- Joins the two end brackets of a 3.5 kW servo motor, holds its stator and sheds its heat. Sizes in mm; z runs rearward from the motor's mounting face, y is up.
- Stator: steel, 164.3 outside, z = 36 to 120, put in from the rear. It must not turn under 50 N m at up to 120 °C.
- Brackets: bear at z = 18 and z = 137, with spigots of 161.98 and 164.98, 5 long, that centre the rotor. M8 screws on a 184 circle at 30°, 120°, 210° and 300°. A later braked version needs four more, at −30° and every 90°.
- Machine's screws: M12 on a 200 circle at 45°, reached from behind the front bracket, washers 24 across.
- Connector box on top: foot 46.6 wide, z = 74 to 135; M3 at x = ±17.45, z = 92.55 and 127.45; M5 earth screw at x = −8, z = 83; leads rise at z = 124.
- Coolant spray outside. 6,000 a year.

The section is the same from end to end, so this is a 6063-T6 extrusion, sawn to 119 and then bored.

The bore is 164, so the stator is shrunk in with 0.3. At 120 °C the aluminium has grown 0.19 more than the steel; the 0.11 left still holds about 1,000 N m, and no key is needed. A 1.5 shoulder at z = 36 stops the stator, with a small relief to clear its edge.

The rear register is 165, wider than the stator, which has to pass it. Both registers are finished after shrinking, true to the stator's bore.

The corners are hollowed to 57.5 with a 15 radius, which leaves 12.5 from each M12 screw's centre, enough for its 24 washer. Eight screw ports run the full length; the four in use are tapped 19 deep at both ends.

On top, a seat is milled 0.2 deep and left unpainted, for the gasket and the earth terminal. The M3 holes are blind, so no water follows the screws in. A 22 × 12 window passes the leads. Shallow grooves line the sides, top and bottom.

CAD program (CadQuery, mm):

```python
"""Frame."""

import math
import cadquery as cq

FLANGE = 176
HALF = FLANGE / 2
FLANGE_T = 18
EDGE_BREAK = 0.3  # on cut edges that a hand meets
TAP_DRILL = {3: 2.5, 4: 3.3, 5: 4.2, 6: 5, 8: 6.8}
FRAME_END = 137
SHOULDER = 57.5  # where the hollowed corners begin
HOLLOW_R = 15
SIDE_DROP = 2
EDGE_R = 2
GROOVE_W = 4
GROOVE_DEPTH = 2.5
SIDE_GROOVES = (27.5, 36)
TOP_GROOVES = (34, 42, 50)  # repeated underneath
TIE_PCD = 184  # frame screws, in a pinwheel
TIE_ANGLE = 30
TIE_THREAD = 19
FRONT_BORE = 161
FRONT_REGISTER = 162  # both registers are bored after the stator is shrunk in, true to its bore
REAR_REGISTER = 165
SPIGOT_L = 5
REGISTER_L = SPIGOT_L  # no deeper: a plastic guard over the stator's winding nearly fills the bore up to z = 128.4, and the boring tool must stop short of it
RELIEF_W = 2
WINDOW = (22, 12, 3)  # for the phase leads: width, length, corner
WINDOW_Z = 124
SEAT_DEPTH = 0.2  # the pedestal's seat is milled flat and kept free of paint: it takes the gasket and the earth terminal
SEAT_THREAD = (5.3, 6.1)  # tapped, drilled; blind, so that no water follows the screws in
STATOR_D = 164
STACK_Z = 36
PEDESTAL_FOOT = (23.3, -36, 25)  # half width, front, rear
PEDESTAL_R = 3
EARTH_AT = (8, -27)
POWER = dict(z=110, holes=34.9)


def polar(radius, degrees):
    return radius * math.cos(math.radians(degrees)), radius * math.sin(math.radians(degrees))


def top_plane(height, z):
    """A level plane at that height over the axis, with its normal up and its y rearward."""
    return cq.Plane(origin=(0, height, z), xDir=(-1, 0, 0), normal=(0, 1, 0))


def outline(z, points):
    """The closed wire at z through points (x, y, radius of the corner)."""
    corners = []
    for k, (x, y, r) in enumerate(points):
        here = cq.Vector(x, y)
        before = cq.Vector(*points[k - 1][:2])
        after = cq.Vector(*points[(k + 1) % len(points)][:2])
        back, ahead = (before - here).normalized(), (after - here).normalized()
        half = back.getAngle(ahead) / 2
        reach = r / math.tan(half)
        middle = here + (back + ahead).normalized() * (r / math.sin(half) - r)
        corners.append([(p.x, p.y) for p in (here + back * reach, middle, here + ahead * reach)])
    wire = cq.Workplane("XY", origin=(0, 0, z)).moveTo(*corners[-1][2])
    for start, middle, end in corners:
        wire = wire.lineTo(*start).threePointArc(middle, end)
    return wire.close()


def tapped(d, thread, drilled):
    """The cutter for a blind tapped hole with the drill's point, down from the origin."""
    core = TAP_DRILL[d] / 2
    tip = drilled + core / math.tan(math.radians(70))
    return (
        cq.Workplane("XZ")
        .polyline([(0, 0), (d / 2, 0), (d / 2, -thread), (core, -thread), (core, -drilled), (0, -tip)])
        .close()
        .revolve(360, (0, 0, 0), (0, 1, 0))
        .val()
    )


def frame_points():
    """The extruded outline: flat in the middle of each side, hollowed at the corners."""

    def groove(at):
        return [(HALF, at - GROOVE_W / 2, 0.5), (HALF - GROOVE_DEPTH, at - GROOVE_W / 2, 0.8),
                (HALF - GROOVE_DEPTH, at + GROOVE_W / 2, 0.8), (HALF, at + GROOVE_W / 2, 0.5)]

    side = [p for at in SIDE_GROOVES for p in groove(at)]
    top = [(y, x, r) for at in TOP_GROOVES for x, y, r in groove(at)][::-1]
    quarter = [*side, (HALF - SIDE_DROP, SHOULDER, EDGE_R), (SHOULDER, SHOULDER, HOLLOW_R), (SHOULDER, HALF, EDGE_R), *top]
    half = quarter + [(-x, y, r) for x, y, r in quarter[::-1]]
    return half + [(-x, -y, r) for x, y, r in half]


TIES = [polar(TIE_PCD / 2, TIE_ANGLE + 90 * k) for k in range(4)]
SPARE_PORTS = [polar(TIE_PCD / 2, -TIE_ANGLE + 90 * k) for k in range(4)]  # for the brake version's housing
REAR_MOUTH = [(REAR_REGISTER / 2 + 0.5, FRAME_END), (REAR_REGISTER / 2, FRAME_END - 1),
              (REAR_REGISTER / 2, FRAME_END - REGISTER_L), (STATOR_D / 2, FRAME_END - REGISTER_L - 1)]
STATOR_SEAT = [(STATOR_D / 2, STACK_Z), (FRONT_BORE / 2, STACK_Z)]
FRONT_MOUTH = [(FRONT_REGISTER / 2 + 0.5, FLANGE_T), (FRONT_REGISTER / 2, FLANGE_T + 1),
               (FRONT_REGISTER / 2, FLANGE_T + REGISTER_L), (FRONT_BORE / 2, FLANGE_T + REGISTER_L + 1)]
FRAME_RELIEF = STATOR_D + 0.2  # squares the corner at the stator's shoulder
SEAT_PLANE = top_plane(HALF - SEAT_DEPTH, POWER["z"])
SEAT_PLAY = 0.2

frame = outline(FLANGE_T, frame_points()).extrude(FRAME_END - FLANGE_T)
frame = frame.faces("|Z").edges().chamfer(EDGE_BREAK)

# the bore, with its registers and the stator's shoulder
bore = (
    cq.Workplane("XZ")
    .polyline([(0, FRAME_END), *REAR_MOUTH, *STATOR_SEAT, *FRONT_MOUTH[::-1], (0, FLANGE_T)])
    .close()
    .revolve(360, (0, 0, 0), (0, 1, 0))
)
relief = cq.Workplane("XY", origin=(0, 0, STACK_Z)).circle(FRAME_RELIEF / 2).extrude(RELIEF_W)
frame = frame.cut(bore).cut(relief)

# frame screws, tapped from both ends
frame = (
    frame.copyWorkplane(cq.Workplane("XY", origin=(0, 0, FRAME_END)))
    .pushPoints(TIES + SPARE_PORTS)
    .hole(TAP_DRILL[8])
    .pushPoints(TIES)
    .hole(8, TIE_THREAD)
)
front_threads = cq.Workplane("XY", origin=(0, 0, FLANGE_T)).pushPoints(TIES).circle(8 / 2).extrude(TIE_THREAD)
frame = frame.cut(front_threads)

# the pedestal's seat and the window
half_width, front, rear = PEDESTAL_FOOT
seat = (
    cq.Workplane(SEAT_PLANE)
    .center(0, (front + rear) / 2)
    .rect(2 * (half_width + SEAT_PLAY), rear - front + 2 * SEAT_PLAY)
    .extrude(SEAT_DEPTH)
    .edges("|Y")
    .fillet(PEDESTAL_R + SEAT_PLAY)
)
width, length, corner = WINDOW
window = cq.Workplane(top_plane(HALF, WINDOW_Z)).rect(width, length).extrude(-10).edges("|Y").fillet(corner)
frame = frame.cut(seat).cut(window)

# screws of the receptacle, and the earth terminal
screw = tapped(3, *SEAT_THREAD)
screws = (
    cq.Workplane(SEAT_PLANE)
    .rarray(POWER["holes"], POWER["holes"], 2, 2)
    .eachpoint(lambda loc: screw.moved(loc), True)
)
frame = frame.cut(screws)
frame = frame.copyWorkplane(cq.Workplane(SEAT_PLANE)).pushPoints([EARTH_AT]).hole(5, 10)

result = frame
```
